This slide locks one whole side of a cartridge. The operator needs one hand for the cartridge and one for the opposite latches, so it must stay open or shut by itself.

Datum: x from the rail's centreline away from the cartridge, y backward from the cartridge's middle, z from the deck. The rail's T-slot is 20 mm wide from z = 3 to 7, its mouth 16 mm, its top at z = 9. In the slot's floor are a 2.4 mm conical dimple at y = -26.5 and a groove of the same section from y = -12.5 to -7.5.

Two ears start at x = -14.1. Their faces rise from z = 10.2 to 12.2, over y = -29 to -19 and 16 to 26. The cartridge's side is at x = -20.5. Stops lie at y = -55 and 50. The slide shuts backward.

Two M4 ball knobs go at y = ±30. Each ear pulls up with 250 N. 30 a year.

One slide for both ears means one movement of the hand. It is 86 mm long and opens 16 mm, from its shut place to the front stop. Two lugs with 1 in 5 undersides wedge over the ears by 6 mm, with 3 mm more in reserve before the back stop. Each lug is 14 mm long and at least 6.6 mm high, so 250 N at 4.9 mm from the root gives about 12 MPa.

A spring would shut the latch too early, so a detent holds it instead. A tongue in the runner, 8 mm wide and 2.2 mm thick, carries a conical pip 20 mm from its root. The pip reaches 0.9 mm into the dimple when open and into the groove when shut. Lifting it out takes about 4 N and strains the nylon by 0.7 %.

Sintered PA12 gives tongue, runner and lugs in one piece without tooling. The top has holes for two heat-set knob inserts and shallow grip dimples.

CAD program (build123d, mm):

```python
"""Long latch. Has no spring. The pip on a tongue in its runner drops into the rail at either end, so that it stays open while the other two are pinched."""

from build123d import *

Z = Vector(0, 0, 1)
DRILL_POINT = 0.3  # height of a 118 degree point, in diameters
LATCH_X = 47.5
LATCH_W = 24
LATCH_RAIL_H = 9
T_SLOT_W, T_SLOT_Z, T_MOUTH = 20, (3, 7), 16
LATCH_TOP = 18
LATCH_PLAY = 0.4
LUG_L = 14
LUG_X = 27.8
EAR_TOP = 10.2
CATCH = 6
WEDGE_SLOPE = 1 / 5
WEDGE_L = 10
LONG_LATCH = (-39, 47)
DETENT_Y = -10.5
PIP_H = 1.6
TONGUE_W, TONGUE_T, TONGUE_REACH = 8, 2.2, 20
RIGHT_KNOBS = (-30, 30)
RIGHT_LUGS = ((-23, -1, 16), (22, -1, 35))
HOLES = []  # each hole that has been drawn


def span(x, y, z, mode=Mode.ADD):
    """A block between two values of x, y and z."""
    with Locations((sum(x) / 2, sum(y) / 2, sum(z) / 2)):
        Box(*(abs(b - a) for a, b in (x, y, z)), mode=mode)


def across(width):
    return -width / 2, width / 2


def turned(outline, points=((0, 0, 0),), way=Z, mode=Mode.ADD):
    """An outline of (radius, distance) revolved about an axis through each point."""
    solid = Solid.revolve(Face(Wire.make_polygon([(r, 0, z) for r, z in outline])), 360, Axis.Z)
    with Locations(*[Plane(p, z_dir=way) for p in points]):
        add(solid, mode=mode)


def prism(face, plane, start, end, mode=Mode.ADD):
    """A sketch on a plane, extruded from start to end along the plane's normal."""
    extrude(plane.offset(start) * face, end - start, dir=plane.z_dir, mode=mode)


def outline(points, radius=0):
    with BuildSketch() as s:
        with BuildLine():
            Polyline(*points, close=True)
        make_face()
        if radius:
            fillet(s.vertices(), radius)
    return s.sketch


def oblong(a, b, radius=0):
    return outline([(a[0], b[0]), (a[1], b[0]), (a[1], b[1]), (a[0], b[1])], radius)


def hole(points, way, wall, **sizes):
    turned([(0, 0), *wall], points, way, Mode.SUBTRACT)
    HOLES.extend({"at": Vector(p), "way": way, **sizes} for p in points)


def bottom(d, depth, through):
    return [(d / 2, depth), (0, depth + (0 if through else DRILL_POINT * d))]


def flat_bottomed(points, way, d, depth):
    hole(points, way, [(d / 2, 0), *bottom(d, depth, True)], recess=(d, depth))


RUNNER_UNDER, LATCH_UNDER = T_SLOT_Z[0] + 0.3 + LATCH_PLAY, LATCH_RAIL_H + LATCH_PLAY  # a shut latch is wedged up against the lips of its T-slot


def runner(y, z, top):
    """What lies in a latch rail's T-slot."""
    span(across(T_SLOT_W - 0.7), y, z)
    span(across(T_MOUTH - 0.7), y, (z[0], top))


def on_wedge(along):
    """The point of the face between lug and ear that lies so far behind the lug's tip."""
    return along, EAR_TOP + (CATCH - along) * WEDGE_SLOPE


def latch(side, y, knobs, lugs):
    """A slide on the rail at that side. Its lugs wedge over the cartridge's ears and take up all play; it is drawn forward by its knobs to let a cartridge in or out."""
    section = [on_wedge(0), on_wedge(WEDGE_L), (LUG_L, on_wedge(WEDGE_L)[1]), (LUG_L, LATCH_TOP), (0, LATCH_TOP)]
    runner(y, (RUNNER_UNDER, T_SLOT_Z[1]), LATCH_TOP)
    prism(oblong(across(LATCH_W), y, 1.5), Plane.XY, LATCH_UNDER, LATCH_TOP)
    for tip, opens, _ in lugs:
        lug = outline([(tip + opens * along, z) for along, z in section])
        prism(lug, Plane.YZ, *sorted((-side * (LATCH_W / 2 - 2), -side * (LATCH_X - LUG_X))))
    flat_bottomed([(0, k, LATCH_TOP) for k in knobs], -Z, 5, 7.5)  # for heat-set inserts


TONGUE_Y = (DETENT_Y - TONGUE_REACH, DETENT_Y + 2.5)

with BuildPart() as p:
    latch(1, LONG_LATCH, RIGHT_KNOBS, RIGHT_LUGS)
    span(across(TONGUE_W + 2), (TONGUE_Y[0], TONGUE_Y[1] + 1), (RUNNER_UNDER, RUNNER_UNDER + 2 * TONGUE_T), Mode.SUBTRACT)
    span(across(TONGUE_W), TONGUE_Y, (RUNNER_UNDER, RUNNER_UNDER + TONGUE_T))
    turned([(0, 0), (PIP_H + 0.3, 0), (0.3, PIP_H), (0, PIP_H)], [(0, DETENT_Y, RUNNER_UNDER)], -Z)
    flat_bottomed([(x, y + (4 if x == 0 else 0) - 2, LATCH_TOP) for x in (-6, 0, 6) for y in range(-12, 13, 8)], -Z, 3, 1)  # the grip's dimples

result = p.part
```
